- Thumb catch on the left release button of a camera finder: the button must not go in until this part has been slid down.
- x outward from the finder's middle, z up from its lowest plane (mm).
- Button: 7.6 wide, z 6 to 13, front face at x 37.8. The face is 1.1 thick with a 2.4 wide slot, open at the top; behind it is a room 5.6 wide with its floor at z 7.1. A 3.2 wide groove leads inward.
- Fixed wall at x 27.5: solid above z 12.6, open below.
- Opening above the button ends at z 13.2.
- Return spring: 2.6 outside, 0.3 wire, upright at x 33.9 on the floor; 4.6 long at rest.
- Travel: 1 to 2 mm down, by feel.
- Must withstand a 30 N push while locked.
- 10,000 a year.

The catch has to block a push in one direction and slide easily in another. A stem does the blocking. It is 3 mm wide and 1.5 mm high, and ends 0.1 mm from the fixed wall. At rest its top 0.6 mm faces solid wall; pushed down, it enters the opening.

With the small chamfer on its edge, 0.45 x 3 = 1.35 mm² carries the 30 N, or 22 MPa. Acetal takes that, and with a little grease it slides easily on the button.

The outer cap covers the button's face and has seven ribs, 1 mm apart, for the thumb. A 2.2 mm neck passes through the slot to a wider head behind the face, so the slider can't pull off. The head meets the room's floor after 1.5 mm. A 1.7 mm peg centres the spring.

The mould parts through the middle, so the ribs lie along its pull.

The part in FreeCAD (millimetres):

```python
"""Safety slider. At rest its stem faces a wall of the frame; slid down, the stem enters a pocket in that wall."""

import math

import FreeCAD as App
import Part
from FreeCAD import Vector

DRAFT = 0.5
RIM_HALF = 27.5
BUTTON_W = 7.6
BUTTON_Z = 6
BUTTON_H = 7
BUTTON_X = 38.7
CAP_T, RIBS, RIB_PITCH, RIB_W, RIB_L = 0.8, 7, 1, 0.5, 5
SAFETY_TRAVEL = 1.5
PLAY = 0.1
STEM_W = 3
STEM_H = 1.5
PEG_X = 33.9
PEG_D = 1.7
BUTTON_TOP = BUTTON_Z + BUTTON_H
FACE_X = BUTTON_X - CAP_T - PLAY
GATE_GAP = 0.1
SLIDER_TOP = BUTTON_TOP + 2 * PLAY
STEM_Z = SLIDER_TOP - STEM_H
SEAT_Z, FACE_T = BUTTON_Z + 1.1, 1.1


top, foot, head = SLIDER_TOP, SEAT_Z + SAFETY_TRAVEL, FACE_X - FACE_T - PLAY

# Half of the cap, narrowing from y = 0 to its end; the rounded corners are quarter cones
half_w = BUTTON_W / 2
inset = half_w * math.tan(math.radians(DRAFT))
corner_r = 0.3
back, bottom = BUTTON_X - CAP_T, top - BUTTON_H
corner_x, corner_z = BUTTON_X - corner_r, top - corner_r

body = Part.makeWedge(
    back + inset, -half_w, bottom + inset, bottom, back,
    corner_x, 0, top - inset, top, corner_x,
)
front = Part.makeWedge(
    corner_x, -half_w, bottom + corner_r, bottom + corner_r, corner_x,
    BUTTON_X - inset, 0, corner_z, corner_z, BUTTON_X,
)
corners = []
for angle, z in ((0, corner_z), (-90, bottom + corner_r)):
    corner = Part.makeCone(corner_r, corner_r - inset, half_w, Vector(0, 0, 0), Vector(0, 0, 1), 90)
    corner.rotate(Vector(0, 0, 0), Vector(0, 0, 1), angle)
    corner.rotate(Vector(0, 0, 0), Vector(1, 0, 0), 90)
    corner.translate(Vector(corner_x, 0, z))
    corners.append(corner)
half = body.multiFuse([front] + corners).removeSplitter()
cap = half.fuse(half.mirror(Vector(0, 0, 0), Vector(0, 1, 0))).removeSplitter()

ribs = [
    Part.makeCylinder(
        RIB_W / 2,
        RIB_L,
        Vector(
            BUTTON_X - PLAY / 2,
            BUTTON_W / 2 - 0.2,
            top - BUTTON_H / 2 + (i - (RIBS - 1) / 2) * RIB_PITCH,
        ),
        Vector(0, -1, 0),
    )
    for i in range(RIBS)
]
slider = cap.multiFuse(ribs).removeSplitter()

# Neck, head, stem and spring peg
neck, shoulder, stem = [
    Part.makeBox(x1 - x0, width, top - z, Vector(x0, -width / 2, z))
    for x0, x1, z, width in (
        (head, FACE_X + 2 * PLAY, foot, 2.2),
        (head - 1, head, foot, BUTTON_W - 2.3),
        (RIM_HALF + GATE_GAP, head, STEM_Z, STEM_W),
    )
]
tip_edge = min(stem.Edges, key=lambda e: e.CenterOfMass.x - e.CenterOfMass.z)
stem = stem.makeChamfer(0.15, [tip_edge])
peg = Part.makeCylinder(PEG_D / 2, 1, Vector(PEG_X, 0, STEM_Z), Vector(0, 0, -1))

result = slider.multiFuse([neck, shoulder, stem, peg]).removeSplitter()
Part.show(result)
```
